- Fixed post on which an outdoor camera unit turns endlessly; 150 a year.
- Heights z from the road.
- Base: recess of 50 mm diameter, floor at 580, rim at 585; four M5 screws from below on a 37 mm circle.
- Shaft seal: 50 mm, from 606 to 613.
- Two bearings 40 x 68 x 15 with a 3 mm spacer, from 616.5 to 649.5.
- Worm wheel: 40 mm bore, from 649.5 to 666, on a key 6 x 6 x 14.
- Locknut M40 x 1.5, 9 high, above the wheel.
- Slip ring: capsule of 22 mm, 30 long, hanging from a 37 mm flange with two M3 screws on a 30.5 mm circle. Its cables come from below; its rotor stands 7 mm above its seat.
- Room: a gear turns above 692.
- Loads: 18 N m at the wheel; level jolts of 470 N, 160 mm above the lower bearing's seat.

Everything stacks on one axis and is clamped by one nut, so the spindle is a stepped tube. The seal runs on bare metal outdoors, which asks for stainless steel; 303 turns well.

The foot is 49.96 mm, for both the base's recess and the seal. At 616.5 a 47 mm shoulder stops the lower bearing. Both seats are 40.01 for a light press. Above them the shaft drops to 39.96, so the wheel slides on.

A 37.6 mm relief from 664.5 to 667.5 lets the nut reach the wheel before the thread ends. The top at 677 stands 2 mm above the nut and carries the slip ring's flange.

The 23 mm bore clears the capsule and leaves 5 mm under the keyseat. A jolt bends the 40 mm section with 75 N m, or 13 MPa. At 18 N m the key presses with 900 N on 8 x 2.5 mm: 45 MPa.

The model, in CadQuery:

```python
"""Spindle."""

import math
import cadquery as cq

SEAT = 0.01  # the interference of a bearing's ring on its seat
SPINDLE_D, SPINDLE_BORE, SPINDLE_Z, SPINDLE_SCREWS = 40, 23, (580, 677), 37
PAN_SEAT, PAN_GAP = 616.5, 3  # two 6008 bearings
WHEEL_W = 10
PAN_WHEEL_Z = 661
PAN_KEY_Z = 657
PITCH = {2: 0.4, 2.5: 0.45, 3: 0.5, 4: 0.7, 5: 0.8, 6: 1, 8: 1.25, 10: 1.5, 12: 1.5}
DRILL_POINT = 140


def tan(degrees):
    return math.tan(math.radians(degrees))


def turned(profile):
    """A solid of revolution about z through (diameter, z)."""
    return cq.Workplane("XZ").polyline([(d / 2, z) for d, z in profile]).close().revolve(360, (0, 0), (0, 1))


def level(z, way=1):
    """A level workplane that looks up (1) or down (-1)."""
    return cq.Workplane(cq.Plane(origin=(0, 0, z), xDir=(1, 0, 0), normal=(0, 0, way)))


def tap(seats, d, depth):
    """Blind threads, each over a core hole three pitches deeper."""
    core = round(d - PITCH[d], 1)
    floor = -depth - 3 * PITCH[d]
    hole = turned([(0, 0), (d, 0), (d, -depth), (core, -depth), (core, floor), (0, floor - core / 2 / tan(DRILL_POINT / 2))]).val()
    return seats.eachpoint(lambda loc: hole.moved(loc), useLocalCoordinates=True)


(foot, top), nut, slip = SPINDLE_Z, PAN_WHEEL_Z + WHEEL_W / 2, SPINDLE_D - 0.04
seats_end = PAN_SEAT + 30 + PAN_GAP
spindle = turned([(SPINDLE_BORE + 1, foot), (49, foot), (49.96, foot + 0.5), (49.96, PAN_SEAT - 3), (47, PAN_SEAT - 1), (47, PAN_SEAT), (SPINDLE_D + SEAT, PAN_SEAT), (SPINDLE_D + SEAT, seats_end - 0.5),
                  (slip, seats_end), (slip, nut - 1.5), (37.6, nut - 1.5), (37.6, nut + 1.5), (SPINDLE_D, nut + 1.5), (SPINDLE_D, top - 1), (SPINDLE_D - 2, top),
                  (SPINDLE_BORE + 1, top), (SPINDLE_BORE, top - 0.5), (SPINDLE_BORE, foot + 0.5)])  # M40 x 1.5 above the relief
spindle = spindle.cut(tap(level(foot, -1).polarArray(SPINDLE_SCREWS / 2, 0, 360, 4), 5, 10))
spindle = spindle.cut(tap(level(top).polarArray(30.5 / 2, 0, 360, 2), 3, 6))

# a round-ended seat for a parallel key
keyseat = (
    cq.Workplane(cq.Plane(origin=(0, SPINDLE_D / 2, PAN_KEY_Z), xDir=(0, 0, 1), normal=(0, 1, 0)))
    .slot2D(14, 6)
    .extrude(-3.5)
)

result = spindle.cut(keyseat)
```
